- Closes the outer left side of an indoor switchgear lineup, 1780 high. The cabinet wall behind it has openings meant for a neighbouring cabinet.
- Datum: y back from the door faces, z up from the floor.
- The wall is flat from y 24 to 894 above z 753, and from y 74 below that.
- Openings to cover: a window y 365–815, z 1320–1610; a 30 mm hole at (150, 1345); a slot 9 × 34 at (487.5, 165); two slots 24 × 5 for cable ties at (160, 1430) and, upright, (85, 1495); M8 threads at (345, 1465), (835, 1465) and (130, 400).
- Holes in the wall to fix to: 3.8 mm at y 845, z 32, 580, 807, 1194 and 1732; 4.9 mm at (140, 250) and (140, 1530).
- No 2.5 mm probe may get in. Only hand loads.
- One per lineup, 300 a year.

This is a flat cover, so I keep it flat: 2 mm galvanised sheet, punched in one setting, with no folds and no paint.

The outline follows the step in the wall. It runs from y 65 to 860 above z 753 and from y 115 to 860 below, over the full 1780. That covers every opening; the tightest is the M8 thread at y 130, whose edge is still 11 inside the sheet.

Along the rear, five 5.5 mm holes take 4.8 mm tapping screws into the wall's 3.8 mm pilots, 15 from the edge. Near the front, two 4.9 mm holes are countersunk to 9 mm at 120° for blind rivets, whose heads finish flush.

The part in CadQuery (millimetres):

```python
"""Left end sheet."""

import cadquery as cq

HEIGHT = 1780
SHEET = 2
PAN = 20
FACE = PAN
LOW_FACE = 70
STEP_Z = 753
RIVET_HOLE = 4.9
TAPPING_HOLE = 5.5
END_SCREWS = [(845, z) for z in (32, 580, 807, 1194, 1732)]
END_RIVETS = [(140, 250), (140, 1530)]
COUNTERSINK = 9
RIVET_CONE = 120

sheet = (
    cq.Workplane("YZ")
    .polyline([
        (LOW_FACE + 45, 0),
        (860, 0),
        (860, HEIGHT),
        (FACE + 45, HEIGHT),
        (FACE + 45, STEP_Z),
        (LOW_FACE + 45, STEP_Z),
    ])
    .close()
    .extrude(-SHEET)
    .pushPoints(END_SCREWS)
    .hole(TAPPING_HOLE)
)

# The rivets are countersunk from the outside; this plane's x and y are z and y.
sheet = (
    sheet.copyWorkplane(cq.Workplane("ZY", origin=(-SHEET, 0, 0)))
    .pushPoints([(z, y) for y, z in END_RIVETS])
    .cskHole(RIVET_HOLE, COUNTERSINK, RIVET_CONE)
)

result = sheet
```
